- Bell crank that turns a piston's stroke along z into a gripper finger's travel along x.
- Datum: centre of its shaft, which lies along y; shaft 2.97 mm, in a pocket 6.6 mm wide.
- Input: a loose needle roller, 1.5 mm, 4.8 mm long, along y at x −4.8; it moves ±1.35 mm in z. It passes through a rod tip 1.6 mm thick, centred on y 0.
- A second crank takes the same roller from the other side of the rod. Nothing else keeps the roller from sliding out.
- Output: a notch in the finger, 2.64 mm wide, centred above the shaft at mid-stroke. Its mouth is at z 2.9 and its roof at z 4.9; contact is wanted at z 4.
- Loads: 24 N at the roller, 32 N at the finger.
- Greased, 150 cycles a minute. 6,000 a year.

This shape would take long milling from solid, and 6,000 a year pays for a mould. The lever is metal injection moulded in 420, milled on fork and tip, hardened to 52 HRC and ground in its bore.

The fork lies wholly to one side, from y 0.9 to 3.2, so two identical levers pass either side of the rod. Its slot is 1.54 mm wide and closed on the outside by a 0.65 mm cheek. The two cheeks keep the roller in.

The finger end is a 2.6 mm round, so it rolls and slides in the notch as the lever swings 15.7° each way. A full round would reach z 5.3 and hit the roof. Cropped 0.45 mm above its centre, its corner rises to 4.61 and clears by 0.29 mm. The arm's 1.9 x 1.8 mm neck sees about 40 MPa.

A boss brings the hub to 6.4 mm, which keeps the lever square in its pocket.

CAD program (CadQuery, mm):

```python
"""Lever. Bell crank about its shaft (y). The fork lies to one side, so that two alike pass either side of the rod's tongue
and shut the pin in between their cheeks. With stock: the blank, before its fork and tip are milled and its bore is ground."""

import cadquery as cq

ROOT_R = 0.4
LEAD = 0.3
BREAK = 0.2
SHAFT_HOLE_D = 3
HUB_R, HUB_W, BOSS_R = 2.3, 6.4, 2.1
FORK_L, FORK_H, FORK_Y, FORK_SLOT, FORK_ROOT, CHEEK_Y = 6.1, 4, 0.9, 1.54, 4.4, 2.55
ARM_Z, ARM_T, NECK_W, NECK_R, TIP_D, TIP_CROP = 4, 2 * FORK_Y, 1.9, 0.8, 2.6, 0.45  # the outer arm, straight above the shaft

stock = 0.0

# Hub and outer arm with its round tip
arm = (
    cq.Workplane("XZ")
    .circle(HUB_R)
    .extrude(ARM_T / 2, both=True)
    .moveTo(0, ARM_Z / 2)
    .rect(NECK_W, ARM_Z)
    .extrude(ARM_T / 2, both=True)
    .moveTo(0, ARM_Z)
    .circle(TIP_D / 2 + stock)
    .extrude(ARM_T / 2, both=True)
)
crop = (
    cq.Workplane("XZ")
    .moveTo(0, ARM_Z + TIP_CROP + TIP_D / 2)
    .rect(2 * TIP_D, TIP_D)
    .extrude(ARM_T, both=True)
)
arm = (
    arm.cut(crop)
    .edges("|Y")
    .edges(cq.selectors.BoxSelector((-HUB_R, -ARM_T, 0.5), (HUB_R, ARM_T, ARM_Z - 0.5)))
    .fillet(NECK_R)
)

# Fork
fork = (
    cq.Workplane("XZ", origin=(0, FORK_Y, 0))
    .moveTo(-FORK_L / 2, 0)
    .rect(FORK_L, FORK_H)
    .extrude(FORK_Y - HUB_W / 2)
    .edges("|Y and <X")
    .fillet(ROOT_R)
    .moveTo(0, 0)
    .circle(HUB_R)
    .extrude(FORK_Y - HUB_W / 2)
)

# Its slot, closed on the outer side by the cheek, which has a lead-in for the pin's end
slot = (
    cq.Workplane("XZ", origin=(0, FORK_Y, 0))
    .moveTo(-FORK_L, 0)
    .slot2D(2 * (FORK_L - FORK_ROOT) + FORK_SLOT - 2 * stock, FORK_SLOT - 2 * stock)
    .extrude(FORK_Y - CHEEK_Y)
)
lead_in = (
    cq.Workplane("XY")
    .polyline([(-FORK_L, CHEEK_Y), (2 * LEAD - FORK_L, CHEEK_Y), (-FORK_L, CHEEK_Y + LEAD)])
    .close()
    .extrude(FORK_SLOT / 2 - stock, both=True)
)
fork = fork.cut(slot).cut(lead_in)

# Boss that fills the pocket's width
boss = cq.Workplane("XZ").circle(BOSS_R).extrude(HUB_W / 2)

lever = arm.union(fork).union(boss)
for plane, y in (("ZX", HUB_W / 2), ("XZ", -HUB_W / 2)):
    lever = lever.copyWorkplane(cq.Workplane(plane, origin=(0, y, 0))).cskHole(
        SHAFT_HOLE_D - 2 * stock, SHAFT_HOLE_D + 2 * BREAK, 90
    )

result = lever
```
